Under the drone's spray tank, one fitting shares the outlet between two pumps and gives a drain. Please design its body.

Datum: the point where the ports' axes meet, with x across the aircraft, y toward the tail and z away from the tank. The pumps join at x = +35 and x = -35. The drain's face is 35 mm out, leaning 47 degrees from z toward y. All three take M40 x 1.5 union nuts or caps with flat seals, 26 mm inside and 37.5 mm outside. The tank's neck is a separate piece, joined on at -z. It sits as a saddle on a 40.6 mm cylinder round the pumps' line.

The flow is 12 litres a minute in all, at little more than the tank's own head. It carries pesticides and is opened by hand for cleaning. 1,000 a year.

Pressure is negligible, so chemicals, sealing and mould decide this piece. Polypropylene resists the liquids and can be joined to the neck by welding.

The two pump ports form one straight tube, cored from both ends to about 31 mm. The drain branches off at its angle with a 29 mm core on its own slide. Leaving the neck off spares the mould a fourth core at an awkward angle to the drain.

Each port ends in a flat ring outside a bore of 29 or 31 mm, where the seal sits. The threads are cut after moulding, over the last 10 mm, so no parting line crosses them. A relief groove behind each pump thread gives the tool room to run out. Under the thread some 3.5 mm of wall remains.

A 24 mm hole lets the tank in. At 12 litres a minute the liquid moves through it at 0.44 m/s.

CAD program (OpenSCAD, mm):

```openscad
// Manifold.

$fn = 96;

DRAIN_LEAN = 47;
PORT_END = 35;
PORT_THREAD = 40;
PORT_SHOULDER = 25;
PORT_RELIEF = [37.7, 3];  // diameter, width
MANIFOLD_INLET = [20.3, 24, 17];  // distance below the centre, diameter, depth
CORE_DRAFT = 0.7;
eps = 0.5;


// Half section of a branch, from the middle of the manifold to the port's end.
module branch_profile(r, shoulder_r) {
    polygon([
        [0, 0],
        [r, 0],
        [shoulder_r, PORT_SHOULDER],
        [PORT_THREAD / 2 + 0.01, PORT_SHOULDER],
        [PORT_THREAD / 2 - 0.1, PORT_END],
        [0, PORT_END]
    ]);
}

// The way through one port; the walls lean in by the draft from the port's end.
module core_profile(d) {
    polygon([
        [0, 0],
        [d / 2 - PORT_END * tan(CORE_DRAFT), 0],
        [d / 2, PORT_END],
        [d / 2, PORT_END + eps],
        [0, PORT_END + eps]
    ]);
}

// Revolves a half section and its mirror image about x, for the right and left pump.
module pump_ports() {
    rotate([0, 90, 0])
        rotate_extrude()
            for (side = [0, 1])
                mirror([0, side])
                    children();
}

module drain_port() {
    rotate([-DRAIN_LEAN, 0, 0])
        rotate_extrude()
            children();
}

module manifold_moulding() {
    difference() {
        union() {
            pump_ports() branch_profile(20.3, PORT_THREAD / 2 + 0.01);
            drain_port() branch_profile(17.7, 18);
        }
        // the pump ports meet in the middle
        pump_ports() core_profile(31);
        drain_port() core_profile(29);
    }
}

difference() {
    manifold_moulding();

    // thread reliefs of the pump ports
    pump_ports()
        translate([PORT_RELIEF[0] / 2, PORT_SHOULDER - PORT_RELIEF[1]])
            square([(PORT_THREAD + 2 - PORT_RELIEF[0]) / 2, PORT_RELIEF[1]]);

    // inlet from below
    translate([0, 0, -MANIFOLD_INLET[0] - eps])
        cylinder(d = MANIFOLD_INLET[1], h = MANIFOLD_INLET[2] + eps);
}
```
